A light in a robot's shoulder cover shows people nearby what the arm is doing. This lens fills the cover's window and holds the lamp. Datum: the cover's rim plane, z outward.

- Window: a round-ended slot, 84 by 14 mm at z −2, opening outward by 0.75° a side.
- The cover's skin is 3 mm thick and peaks at z 74.4, over the slot's middle. It bends along the slot with a 52 mm radius. The lens continues it flush.
- Lamp: a 5 mm LED with a 5.8 mm foot flange 1 mm thick, 8.6 mm tall in all. Its foot is at z 63.4, on the window's centre, and it points outward.
- The lens stays in for good and keeps coolant out.
- 150 are made each year.

A curved, translucent piece at 150 a year doesn't repay a mould, so I print it in coloured resin. It takes the window's own outline, 0.3 mm smaller in length and width. That leaves 0.15 mm all round for adhesive. Because the window opens outward, the lens is a shallow plug that goes in from outside. The taper doesn't stop it, though: through the skin the window narrows by at most 0.06 mm a side, less than the 0.15 mm gap, so the lens can drop through until the adhesive has set. Tape across its outer face and the cover holds it flush until then. At the crown it is nearly 16 mm wide.

Its outer face is the cover's skin and its wall is the same 3 mm, so both surfaces run on without a step.

The lamp needs no bracket. A sleeve 9 mm across grows from the inner face, with a 5.1 mm bore, 8 mm deep. The LED goes in until its flange meets the sleeve, with 7.6 mm inside, so its dome stops 0.4 mm short of the bottom. About 2 mm of resin remains in front of it.

The model, in CadQuery:

```python
"""Status lens."""

import math
import cadquery as cq

SHOULDER_Z = 245
SEAT = [121, 96]  # each joint's mounting face, from the base face or from its knuckle's centre
SEAM = 2
COVER_WALL = 3
GASKET_T = 1
MOULD_DRAFT = 0.75
LIGHT_W, LIGHT_L = 14, 84  # status light

# The shoulder is a rounded right-angle bend: its barrel runs along +y and its limb along +z, both as rows of (distance, radius).
BARREL = ((0, 77), (50, 81), (SEAT[1], 85))
LIMB = ((0, 77), (SHOULDER_Z - SEAT[0] - SEAM, 77))
BLEND = 14  # inside the bend
CROWN = 52  # outside the bend
CUT = (45, -12)  # the cover's face: its tilt from +y toward +z, its distance from the centre


def radius_at(rows, s):
    """The radius at s along a leg, on a smooth curve through its rows."""
    s = min(max(s, 0), rows[-1][0])
    rates = [(b[1] - a[1]) / (b[0] - a[0]) for a, b in zip(rows, rows[1:])]
    slopes = [0, *(2 * p * q / (p + q) if p * q > 0 else 0 for p, q in zip(rates, rates[1:])), rates[-1] / 2]
    k = max(i for i in range(len(rates)) if rows[i][0] <= s)
    (s0, r0), (s1, r1) = rows[k], rows[k + 1]
    t, h = (s - s0) / (s1 - s0), s1 - s0
    return (1 + 2 * t) * (1 - t) ** 2 * r0 + t * (1 - t) ** 2 * h * slopes[k] + t * t * (3 - 2 * t) * r1 + t * t * (t - 1) * h * slopes[k + 1]


def knuckle_sections(wall, past):
    """Half sections from the barrel's end, fanning round the bend, to the limb's end; past lengthens the two legs."""
    lengths = BARREL[-1][0] + past, LIMB[-1][0] + past
    nominal, short = BARREL[0][1], min(lengths)
    ball = nominal - wall

    def point(leg, share, turn):
        inward, across = math.cos(turn), math.sin(turn)
        outward = min(inward, 0)
        bend = math.hypot((CROWN - wall) * outward, (BLEND + wall) * math.sqrt(1 - outward ** 2))
        centre, arc = ball * inward + bend, bend * math.pi / 4
        pace = (short - centre + arc) / short * lengths[leg]
        run = pace * share + (lengths[leg] - centre + arc - pace) * share ** 3
        swing = math.pi / 4 + min(run, arc) / bend
        along, aside = centre - bend * math.cos(swing) + max(run - arc, 0), centre - bend * math.sin(swing)
        gone = min(share * lengths[leg] / short, 1)
        own = 0.5 + 0.75 * gone - 0.25 * gone ** 3
        (y, z), weight = ((along, aside), own) if leg == 0 else ((aside, along), 1 - own)
        barrel, limb = weight * (radius_at(BARREL, y) - nominal), (1 - weight) * (radius_at(LIMB, z) - nominal)
        return cq.Vector((ball + barrel + limb) * across, y + limb * inward, z + barrel * inward)

    def shares(length):
        count = round(8 * (length / short) ** 0.55)
        lead = min(short / 8 * count / length, 1)
        return [lead * i / count + (1 - lead) * (i / count) ** 2.5 for i in range(count + 1)]

    def half(leg, share):
        turns = [i * math.pi / 10 for i in range(11)]
        ways = [(point(leg, share, t + 0.001) - point(leg, share, t - 0.001)).multiply(1 / 0.002) for t in (0, math.pi)]
        return cq.Edge.makeSpline([point(leg, share, t) for t in turns], tangents=ways, parameters=turns, scale=False)

    return [half(0, s) for s in shares(lengths[0])[:0:-1]] + [half(1, s) for s in shares(lengths[1])]


def skin(wall=0, past=0):
    """The link's outer body, or with a wall the room inside it."""
    halves = knuckle_sections(wall, past)
    side = cq.Solid.makeLoft([cq.Wire.assembleEdges([h]) for h in halves]).Faces()[0]
    ends = [cq.Face.makeFromWires(cq.Wire.assembleEdges([h, h.mirror("YZ")])) for h in (halves[0], halves[-1])]
    return cq.Solid.makeSolid(cq.Shell.makeShell([side, side.mirror("YZ"), *ends]))


def light_window(play=0):
    return (
        cq.Workplane("XY")
        .workplane(offset=-2)
        .slot2D(LIGHT_L - play, LIGHT_W - play, 90)
        .extrude(100, taper=-MOULD_DRAFT)
    )


def cover_rim():
    """The cover's own frame, on top of its gasket."""
    tilt, distance = math.radians(CUT[0]), CUT[1]
    inward = cq.Vector(0, math.cos(tilt), math.sin(tilt))
    return cq.Location(cq.Plane(inward * (distance - GASKET_T), cq.Vector(1, 0, 0), inward * -1))


def lamp_height():
    """Under the crown of the status lens."""
    crown = (BARREL[0][1] - CROWN) * math.sqrt(2) + CROWN + CUT[1]
    return crown - 12


def make_status_lens():
    to_cover = cover_rim().inverse
    lamp = cq.Workplane("XY", origin=(0, 0, lamp_height() + 1))
    return (
        light_window(0.3)
        .intersect(skin().moved(to_cover))
        .cut(skin(COVER_WALL, 2).moved(to_cover))
        .union(lamp.circle(4.5).extrude(8.5))
        .cut(lamp.circle(2.55).extrude(8))
    )


result = make_status_lens()
```
